We need the sliding upper column for a height-adjustable post; two posts carry the table and hip support of a standing frame.

Heights are from the mouth of the fixed lower tube, with the column fully raised.

- Lower tube: 31 mm bore. Plastic guides at least 1.2 mm thick run between the two. One guide, 55 mm tall, is held on the column's foot by 4 mm pins at its mid-height.
- Overlap at full height: 100 mm or more. Travel: at least 300 mm down. An 8 mm pin crosses the lower tube at -439 mm.
- Inside runs a gas spring, 18 mm in diameter, pinned by an 8 mm sideways pin at +475 mm. The socket on top has its floor at +490 mm.
- A 6 mm index pin at +37 mm enters from the side facing the other post; heights every 50 mm.
- Load: 300 N m fore and aft.
- 600 a year.

The column has to fit between an 18 mm gas spring and a 31 mm bore and still take 300 N m. A 28 × 3 mm tube does so: 1.5 mm a side for guides outside, 2 mm round the gas spring inside.

Its section modulus is 1,334 mm³, so the stress is 225 MPa. S355 leaves a factor of 1.6; with a 2 mm wall it would be 302 MPa, too close to yield.

The tube is sawn to 603 mm. That puts the foot 113 mm below the mouth when raised, and lets it drop 322 mm until it rests on the lower pin, which serves as the end stop.

Seven 6.2 mm index holes, 50 mm apart from 150 mm above the foot, go through one wall only. They face sideways, near the neutral axis for fore-and-aft bending. Two cross holes take the guide's pins and the gas spring's pin. Chrome keeps the sliding surface hard.

The part in CadQuery (millimetres):

```python
"""Inner tube. z = 0 at its foot, 113 below the lower tube's mouth when fully raised; -x faces the other post.

The index pin enters one of the holes in its side."""

import cadquery as cq

PLUNGER_HOLE = 6.2
HEAD_PIN_Z = 266
INNER_D, INNER_WALL, INNER_TOP = 28, 3, 1195
HEIGHT_TRAVEL = 322
GAS_PIN = 8
INNER_Z = HEAD_PIN_Z + GAS_PIN / 2 + HEIGHT_TRAVEL
SLIDE_BUSH_H = 55
LOCK_PIN_Z, LOCK_PIN_PITCH = 742, 50
SOCKET_PIN_Z = 1180


def cross_hole(d, z):
    return cq.Workplane("YZ").center(0, z).circle(d / 2).extrude(INNER_D, both=True)


# one wall only, on the -x side
lock_holes = (
    cq.Workplane("YZ")
    .pushPoints([(0, LOCK_PIN_Z - INNER_Z + k * LOCK_PIN_PITCH) for k in range(7)])
    .circle(PLUNGER_HOLE / 2)
    .extrude(-INNER_D)
)

tube = (
    cq.Workplane("XY")
    .circle(INNER_D / 2)
    .circle(INNER_D / 2 - INNER_WALL)
    .extrude(INNER_TOP - INNER_Z)
    .cut(cross_hole(4, SLIDE_BUSH_H / 2))
    .cut(cross_hole(GAS_PIN, SOCKET_PIN_Z - INNER_Z))
    .cut(lock_holes)
)

result = tube
```
